The main roller of our robot vacuum needs its soft working surface, which beats dust out of rugs and wipes hard floors.

It goes on a rigid PC-ABS core, 19 mm in diameter, between two end flanges 25 mm across and 131 mm apart. The floor lies 20.9 mm below the axis. The housing round the roller has a 22 mm inside radius, but its roof flattens toward the rear and comes within 21.8 mm of the axis. Behind the roller, the holder of the guard's floor blade comes within 21.7 mm.

The surface must also hold three bought bristle strips, equally spaced and replaceable. Each strip's foot is a dovetail: 4 mm wide at 10.85 mm from the axis, narrowing to 2.8 mm at 12.9 mm. Its underside is hollowed to a radius of 11.03 mm about the axis. The strips are flexible and should follow whatever line you choose along the roller; the flanges shut their ends.

The roller turns at 1,400 rpm, one way, while the robot moves at 0.26 m/s. Seen from the robot's right, which is +x in the program, it turns clockwise and sweeps the floor rearward, to a suction inlet 100 mm wide behind its middle. Drag is 0.04 N m in normal work and 0.1 N m in a jam. Expect grit, hair and damp crumbs. 100,000 a year.

A soft sleeve with its blades in one piece has no joints at the blades' roots to trap hair. It is TPE, injection moulded directly onto the core, so the jam torque passes through the whole bonded surface.

The sleeve is 22 mm across, 1.5 mm thick on the core. Three blades rise to 21 mm radius, just touching the floor, nearly 0.8 mm clear of the housing and 0.7 mm clear of the floor blade's holder. They taper from 2 mm at the root to 1.2 mm at the tip, which spreads the bending along them.

Each blade is a chevron, twisted 50° from the middle to either end. Blades and strips alternate every 60°, so contact travels along the roller and the next row arrives soon after, instead of the full width slapping down at once. The ends of each blade lead and its middle trails by 50°, so dirt is swept to the middle, where the inlet is. Twisted the other way, the middle would lead and plough dirt outward, away from the inlet; hence the minus sign of the twist in the program. The channels and strips follow.

Between the blades, pairs of lips form dovetail channels on the same twist. They leave about 0.05 mm beside the strip's foot and have a lead-in, so a strip presses in from outside. The soft lips also strip off the mould.

CAD program (build123d, mm):

```python
"""Roller blades. An elastomer sleeve, moulded onto the core: three chevron blades, and between them a dovetail channel for each bristle strip."""

import math
from build123d import *

SIDES = (-1, 1)  # left, right
DRAFT = 0.6
ROLLER_R = 21
ROLLER_X = (-66.5, 68.5)
CORE_D = 19
SLEEVE_D = 22
TWIST = -50  # from the middle to each end; the roller turns clockwise seen from +x, so the ends lead
DOVETAIL = [(10.85, 2), (12.9, 1.4)]  # foot of a bristle strip: height and half width


def disc(x, y, d):
    with BuildSketch() as s:
        with Locations((x, y)):
            Circle(d / 2)
    return s.face()


def outline(points, grow=0):
    """A polygon, moved outward by grow; a third number rounds that corner."""
    p = [Vector(*q[:2]) for q in points]
    hand = math.copysign(1, sum(a.cross(b).Z for a, b in zip(p, p[1:] + p[:1])))
    corners = []
    for before, here, after, given in zip(p[-1:] + p, p, p[1:] + p[:1], points):
        u, v = (here - before).normalized(), (after - here).normalized()
        out = Vector(u.Y + v.Y, -u.X - v.X) * (hand * grow / (1 + u.dot(v)))
        corners.append((here + out, given[2] + math.copysign(1, hand * u.cross(v).Z) * grow if len(given) > 2 else 0))
    with BuildSketch() as s:
        Polygon(*[tuple(c)[:2] for c, _ in corners][::int(hand)], align=None)
        for corner, r in corners:
            if r > 0:
                fillet(s.vertices().sort_by_distance(corner)[0], r)
    return s.face()


def prism(face, z0, z1, slope=DRAFT):
    """Extrudes from z0 to z1; it narrows on the way by the draft."""
    way = math.copysign(1, z1 - z0)
    solid = Solid.extrude(Pos(0, 0, z0) * face, (0, 0, z1 - z0))
    walls = [f for f in solid.faces() if abs(f.normal_at().Z) < 1e-6]
    return solid.draft(walls, Plane((0, 0, z0), z_dir=(0, 0, way)), slope) if slope else solid


def rod(x, y, d, z0, z1):
    return prism(disc(x, y, d), z0, z1, 0)


def flat(shapes):
    return [s for item in shapes for s in (flat(item) if isinstance(item, (list, tuple)) else item.solids())]


def join(*shapes):
    add(flat(shapes))


def cut(*shapes):
    add(flat(shapes), mode=Mode.SUBTRACT)


APEX, CHEVRON = sum(ROLLER_X) / 2, (ROLLER_X[1] - ROLLER_X[0]) / 2 - 2.2


def twisted(face):
    """A chevron along the roller: a helix from the middle to each end."""
    return [Solid.make_loft([(Plane.YZ * Pos(0, 0, APEX + s * CHEVRON * k / 5) * Rot(0, 0, TWIST * k / 5) * face).outer_wire() for k in range(6)]) for s in SIDES]


(low, wide), (high, narrow) = DOVETAIL
blade = twisted(outline([(SLEEVE_D / 2 - 0.8, -1), (ROLLER_R, -0.6), (ROLLER_R, 0.6), (SLEEVE_D / 2 - 0.8, 1)]))
lip = [(low - 0.7, wide + 0.25), (high - 0.5, narrow + 0.19), (high, narrow + 0.6), (high - 0.1, narrow + 1.3), (low - 1.2, wide + 1.8)]  # with a lead-in
lips = [twisted(outline([(u, s * v) for u, v in lip])) for s in SIDES]
with BuildPart() as p:
    join(Plane.YZ * rod(0, 0, SLEEVE_D, ROLLER_X[0] + 2, ROLLER_X[1] - 2), [Rot(a, 0, 0) * half for half in blade for a in (0, 120, 240)])
    join([Rot(a, 0, 0) * half for half in flat(lips) for a in (60, 180, 300)])
    cut(Plane.YZ * rod(0, 0, CORE_D, *ROLLER_X))

result = p.part
```
